One piece is to hold motor, bearing, seal and stern tube of a bait boat in line. Distances are in mm, aft from the motor's mounting face.
- Motor: 35 across, two M3 screws at 25 centres, put in from behind. A bracket 2 thick, with a 15.4 wide gap, is clamped behind the flange by the same screws and takes off 25 W.
- Coupling, 12 across: 3 to 21.5. Its set screws are tightened from the side.
- Ball bearing 3 x 10 x 4: 24 to 28, thrust 25 N both ways.
- Shim ring, 10 across: 28 to 29.
- Lip seal 4 x 8 x 3: 29 to 32.
- Grease nipple, 3 mm spigot: at 40, from above.
- Stern tube, 8 across: its front end at 44.
- A printed bed holds a 12 mm nose, 34 to 54, and stops the body at 34.

Peak torque is 0.25 N m; the loaded shaft turns at 9,000 rpm. Damp air, 300 a year.

Seal and bearing only last if everything shares one axis, so this is a turned piece: the seats of motor, bearing and seal are cut in one chucking. 6061 machines well and leads heat; anodising protects it.

The motor drops into a rim 2 mm deep, bored 35.1 mm, on a 3 mm flange. The bearing sits in a 10 mm seat. Two M3 button heads overlap its outer ring by about 0.75 mm and hold it against forward thrust. Their threads come within 0.6 mm of the seat, the thinnest place in the piece. The seal's seat is reamed, with a 20° lead-in for its rubber edge. Behind it a 6.5 mm bore takes the grease, and the tube is bonded 10 mm deep into the nose.

Two flats, 15 mm apart, are milled on the 25 mm body. They cut into the 20.2 mm chamber and so open windows to the coupling's set screws. They also clear the motor's screw heads and let the bracket's gap pass, so that it lies flat on the flange.

The model, in OpenSCAD:

```openscad
/* Drive housing. Holds tube, seal, bearing and motor on one axis. Two flats open windows to the coupling.
z runs forward from the propeller's middle, and y points down. The motor's mounting face, from which the brief measures aft, lies at z = 164. */

$fn = 96;
eps = 0.01;

M3_CLOSE = 3.2;
BOND_LINE = 0.1;
TUBE_D = 8;
TUBE_FRONT = 120;
NIPPLE_AT = 124;
NIPPLE_SPIGOT = 3;

// the drive housing
NOSE_AT = 110;
NOSE_D = 12;
BODY_AT = 130;
BODY_D = 25;
BODY_FLATS = 15;
GREASE_D = 6.5;
CHAMBER_D = 20.2;

// shaft seal 4 x 8 x 3, in a seat reamed H8
SEAL_AT = 132;
SEAL_D = 8;
SEAL_WIDTH = 3;

// the seat's lead-in; what the reamer takes, and leaves at the floor
SEAL_LEAD = 0.6;
SEAL_LEAD_ANGLE = 20;
REAM_STOCK = 0.2;
REAM_SHORT = 0.5;

SEAL_RING_AT = SEAL_AT + SEAL_WIDTH;
SEAL_RING = 1;
BEARING_AT = SEAL_RING_AT + SEAL_RING;
BEARING_D = 10;
BEARING_WIDTH = 4;
CHAMBER_AT = BEARING_AT + BEARING_WIDTH;
KEEPER_R = 7.1;
KEEPER_SCREW = 5;
MOTOR_AT = 164;
MOTOR_D = 35;
MOTOR_FLANGE = 3;
MOTOR_FLANGE_D = 38;
MOTOR_RIM = 2;
PILOT_PLAY = 0.1;
MOTOR_HOLES = [[12.5, 0], [-12.5, 0], [0, 9.5], [0, -9.5]];  // M3 at 25 and 19, the 35 mm motors' standard

SIDES = [1, -1];


// Cuts a hole through the wall, reaching equally far to both sides.
module drill(d, reach) {
    cylinder(d = d, h = 2 * reach, center = true);
}


// The drive housing's inside as [radius, z], from the motor's rim to the tube's socket.
function housing_bore() =
    let (
        pilot = (MOTOR_D + PILOT_PLAY) / 2,
        chamber = CHAMBER_D / 2,
        seat = BEARING_D / 2,
        seal = SEAL_D / 2,
        socket = (TUBE_D + BOND_LINE) / 2,
        front = MOTOR_AT + MOTOR_RIM
    )
    [
        [pilot + 0.4, front],
        [pilot, front - 0.4],
        [pilot, MOTOR_AT],
        [chamber, MOTOR_AT],
        [chamber, CHAMBER_AT],
        [seat + 0.3, CHAMBER_AT],
        [seat, CHAMBER_AT - 0.3],
        [seat, SEAL_RING_AT],
        [seal + SEAL_LEAD * tan(SEAL_LEAD_ANGLE), SEAL_RING_AT],
        [seal, SEAL_RING_AT - SEAL_LEAD],
        [seal, SEAL_AT + REAM_SHORT],
        [seal - REAM_STOCK / 2, SEAL_AT + REAM_SHORT],
        [seal - REAM_STOCK / 2, SEAL_AT],
        [GREASE_D / 2, SEAL_AT],
        [GREASE_D / 2, TUBE_FRONT],
        [socket, TUBE_FRONT],
        [socket, NOSE_AT + 0.4],
        [socket + 0.4, NOSE_AT]
    ];


// Its outside, from the nose to the motor's rim.
function housing_skin() =
    let (
        nose = NOSE_D / 2,
        body = BODY_D / 2,
        flange = MOTOR_FLANGE_D / 2,
        back = MOTOR_AT - MOTOR_FLANGE
    )
    [
        [nose - 0.4, NOSE_AT],
        [nose, NOSE_AT + 0.4],
        [nose, BODY_AT],
        [body - 0.4, BODY_AT],
        [body, BODY_AT + 0.4],
        [body, back],
        [flange - 0.4, back],
        [flange, back + 0.4],
        [flange, MOTOR_AT + MOTOR_RIM]
    ];


// Pilot hole and clearance for a keeper's screw, down from z = 0.
module keeper_hole() {
    translate([0, 0, -KEEPER_SCREW - 1.6])
        cylinder(r = 1.25, h = KEEPER_SCREW + 1.6);
    translate([0, 0, -KEEPER_SCREW - 0.8])
        cylinder(r = 1.5, h = KEEPER_SCREW + 0.8 + eps);
}


difference() {
    rotate_extrude()
        polygon(concat(housing_skin(), housing_bore()));

    // flats, up to the motor's flange
    for (side = SIDES)
        translate([side * (BODY_FLATS + BODY_D) / 2 - BODY_D / 2, -BODY_D / 2, BODY_AT - MOTOR_FLANGE])
            cube([BODY_D, BODY_D, MOTOR_AT - BODY_AT]);

    // M3
    for (side = SIDES)
        translate([0, side * KEEPER_R, CHAMBER_AT])
            keeper_hole();

    // motor screws
    for (i = [0, 1])
        translate([MOTOR_HOLES[i][0], MOTOR_HOLES[i][1], MOTOR_AT])
            drill(M3_CLOSE, MOTOR_FLANGE + 1);

    // grease nipple
    translate([0, -NOSE_D / 2, NIPPLE_AT])
        rotate([90, 0, 0])
            drill(NIPPLE_SPIGOT + 0.1, NOSE_D / 2);
}
```
